Two of a quadcopter's four rotors turn clockwise seen from above, and this is their propeller, 400,000 a year. It must lift 34 g in hover and about 50 g at 7,000 rpm on no more than 5 mN m, survive blade strikes on furniture, and stay clear of the next rotor, whose axis is 150 mm away. It sits on a drive collar whose top face is the datum: the collar is a 3.6 mm round with flats 2.9 mm apart down to -5.4, then a round tapering from 3.9 to 4.1 mm at -15.4, and takes a 1.4 mm screw from above; a motor tower and its wires, 12.8 mm from the axis, reach up to -8.3.

A large, slow disc needs the least power, and 123 mm across still leaves over 26 mm to the next rotor's blades. Polypropylene, injection moulded, bends in a strike where a stiffer plastic would crack.

There are two blades. Each is widest, about 20 mm in plan, near 21 mm radius and narrows to the tip. The pitch slope falls from 0.36 at 16 mm to 0.21 at 48 mm, because the outer blade moves faster. Thickness falls from 1.35 at the root to about 0.75 at the tip, which keeps mass off the ends. The blades start 2 mm above the collar's top, so their drooping edges pass over the motor tower.

The hub is a long sleeve, 5.7 mm across at its foot, that reaches well down the collar and resists rocking. Flats 2.98 apart take the torque. A web 1.1 thick rests on the collar's top under the screw, whose head lies in a well.

The part in CadQuery (millimetres):

```python
"""Propeller A. It turns about z, which points up; the collar's top face, the brief's datum, lies at z = 41.4."""

import math
import cadquery as cq

PIN_DRAFT = 0.6
CLEAR_14 = 1.6
HEAD_ROOM_14 = 2.9
COLLAR_D = 4.1
COLLAR_STEP = 36
COLLAR_TOP = 41.4
COLLAR_FLATS = 2.9
BLADE = [(0, 43.4, 0.58, 1.35), (16, 43.4, 0.36, 1.0), (32, 44.2, 0.27, 0.85), (48, 44.9, 0.21, 0.8), (64, 45.3, 0.17, 0.75)]
CAMBER = 0.013
BLADE_PLAN = [(0.5, -1.2, 0), (19, -13.6, 9), (61.7, -4.4, 3.5), (61.7, 5, 3.5), (19, 7.8, 45), (0.5, 2.6, 0)]
HUB_D, HUB_LOW, HUB_HIGH, HUB_CAP, HUB_WEB = 5.7, 30.5, 46.2, (6, 3.7), 1.1


def lean(height, angle=PIN_DRAFT):
    return abs(height) * math.tan(math.radians(angle))


def pin(d, root, tip):
    """A drafted boss, or the core pin of a hole, that is d across at its tip."""
    cone = cq.Solid.makeCone(
        d / 2 + lean(tip - root), d / 2, abs(tip - root), cq.Vector(0, 0, root), cq.Vector(0, 0, tip - root)
    )
    return cq.Workplane(obj=cone)


def flatted(d, flats, z0, z1):
    """A round with two flats, which drives the propeller."""
    spread = 2 * lean(z1 - z0)
    rib = (
        cq.Workplane("XY", origin=(0, 0, z0))
        .rect(8 + spread, flats + spread)
        .workplane(offset=z1 - z0)
        .rect(8, flats)
        .loft(ruled=True)
    )
    return pin(d, z0, z1).intersect(rib)


def blade_sheet(under=False):
    """The cambered, twisted sheet from which a blade is cut; under: all that lies below its middle."""
    sections = []
    for r, z, slope, thick in BLADE:
        def line(lift):
            return [(y, z + slope * y + CAMBER * bow + lift) for y, bow in ((-18, -324), (0, 324), (18, -324))]

        top = line(0 if under else thick / 2)
        low = [(y, 15) for y, _ in top] if under else line(-thick / 2)
        section = (
            cq.Workplane("YZ", origin=(r, 0, 0))
            .bezier(top)
            .lineTo(*low[2])
            .bezier(low[::-1])
            .close()
        )
        sections.append(section.val())
    return cq.Workplane(obj=cq.Solid.makeLoft(sections))


def half_turn(body):
    return body.rotate((0, 0, 0), (0, 0, 1), 180)


def make_blade():
    plan = cq.Workplane("XY", origin=(0, 0, 25)).polyline([(x, y) for x, y, _ in BLADE_PLAN]).close().extrude(30)
    for x, y, radius in BLADE_PLAN:
        if radius:
            plan = plan.edges(cq.selectors.NearestToPointSelector((x, y, 40))).fillet(radius)
    return blade_sheet().intersect(plan)


def make_propeller_b():
    """It turns anticlockwise, seen from above."""
    below = blade_sheet(under=True)
    cap = (
        cq.Workplane("XY", origin=(0, 0, HUB_HIGH - 6))
        .ellipse(HUB_CAP[0] + 0.3, HUB_CAP[1] + 0.3)
        .workplane(offset=6)
        .ellipse(*HUB_CAP)
        .loft()
        .cut(below)
        .cut(half_turn(below))
    )
    blade = make_blade()
    clearance = (
        cq.Workplane("XY", origin=(0, 0, COLLAR_TOP - 1))
        .circle(CLEAR_14 / 2)
        .extrude(HUB_HIGH - COLLAR_TOP + 1)
    )
    hub_well = pin(HEAD_ROOM_14 + 0.3, HUB_HIGH + 4, COLLAR_TOP + HUB_WEB)
    return (
        pin(HUB_D, HUB_HIGH - 0.3, HUB_LOW)
        .union(cap)
        .union(blade)
        .union(half_turn(blade))
        .cut(pin(COLLAR_D - 0.1, HUB_LOW - 1, COLLAR_STEP + 0.3))
        .cut(flatted(COLLAR_D - 0.4, COLLAR_FLATS + 0.08, COLLAR_STEP, COLLAR_TOP))
        .cut(hub_well)
        .cut(clearance)
    )


def make_propeller_a():
    """It turns clockwise."""
    return make_propeller_b().mirror("XZ")


result = make_propeller_a()
```
